The launcher's head is closed by two half shells that meet on its centre plane. At the front, above and below the muzzle, their long curved edges could spread or step. We want a trim piece there that keeps both edges in line and hides the joint.

Seen from the side, the shells' outer edge is a superellipse about the head's centre: half length 52 mm, half height 92 mm, exponent 2.6. The walls are 2.3 mm thick. Each shell is cut back 1 mm from the centre plane, from 37.9 to 84.1 mm above the centre, and likewise below it.

The piece goes in sideways as the second shell closes. No load beyond a thumb's pressure. 20,000 a year; the same piece should fit above and below.

Two edges to keep level suggest an H-section: one flange outside, one inside, and a web in the gap. When the shells close, they trap the strip, so it needs no screw, clip or glue.

The web is 1.8 mm thick in the 2 mm gap. The flanges are 5.6 mm wide and leave 2.77 mm between them at the centre plane, and 2.87 mm at their edges, for the 2.3 mm walls, enough to slide on by hand and still hold both edges nearly flush. The outer flange stands 1.3 mm proud of the shell, so the joint reads as a trim line.

The section follows the shells' curve from 38 to 84 mm above the centre, 0.1 mm short of the cut-outs at each end. Both ends narrow to 2.2 mm over their last 4.5 mm of height. The strip is symmetrical about the centre plane, so half a turn about the muzzle's axis makes it the lower one.

ABS, injection moulded, parts through the middle of the web, so that neither flange is undercut. Straight flanges would still rub along the steel for 2.8 mm on each side as the mould opens. Their faces therefore have 1 degree of draft, thinning each flange toward its edges; this takes at most 0.05 mm off a face. The strip's end faces have the same draft.

The part in CadQuery (millimetres):

```python
"""Seam strip. An H-section that grips the edges of both head shells.

The origin lies on the muzzle's axis, 111 mm behind the head's centre; -y points forward and +z up. This is the upper strip in its place.
"""

import math
import cadquery as cq

DRAFT = 1.0
HEAD_D, HEAD_WALL = 111, 2.3
HEAD_RIM = (52, 92, 2.6)
STRIP_U0, STRIP_U1, STRIP_W, STRIP_POINT = 38, 84, 5.6, 5


def slope(degrees):
    return math.tan(math.radians(degrees))


def oval(x, grow):
    """The head's outline from the side, at x."""
    a, b, fullness = HEAD_RIM

    def power(v):
        return math.copysign(abs(v) ** (2 / fullness), v)

    angles = [(k + 0.5) * math.pi / 14 for k in range(28)]
    spots = [
        cq.Vector(x, -HEAD_D + (a + grow) * power(math.cos(t)), (b + grow) * power(math.sin(t)))
        for t in angles
    ]
    edge = cq.Edge.makeSpline(spots, periodic=True, parameters=[float(k) for k in range(len(spots) + 1)])
    return cq.Wire.assembleEdges([edge])


def core(grow, half, draft):
    sections = [oval(x, grow - abs(x) * slope(draft)) for x in (-half, 0, half)]
    return cq.Workplane(obj=cq.Solid.makeLoft(sections, True))


def band(outer, inner, half):
    # the mould parts at x = 0, so each band thins from there toward both edges
    return core(outer, half, DRAFT).cut(core(inner, half, -DRAFT))


strip = (
    band(1.3, 0.22, STRIP_W / 2)
    .union(band(-HEAD_WALL - 0.25, -HEAD_WALL - 1.5, STRIP_W / 2))
    .union(band(0.5, -HEAD_WALL - 1, 0.9))
)

# both ends narrow to 2.2 mm, and their end faces have draft too
right = [
    (1.1, STRIP_U0 + 1.1 * slope(DRAFT)),
    (STRIP_W / 2 + 0.2, STRIP_U0 + STRIP_POINT),
    (STRIP_W / 2 + 0.2, STRIP_U1 - STRIP_POINT),
    (1.1, STRIP_U1 - 1.1 * slope(DRAFT)),
]
left = [(-x, z) for x, z in reversed(right)]
front = HEAD_D + 15.5
outline = (
    cq.Workplane("XZ", origin=(0, -front, 0))
    .polyline([(0, STRIP_U0), *right, (0, STRIP_U1), *left])
    .close()
    .extrude(180 - front)
)

result = strip.intersect(outline)
```
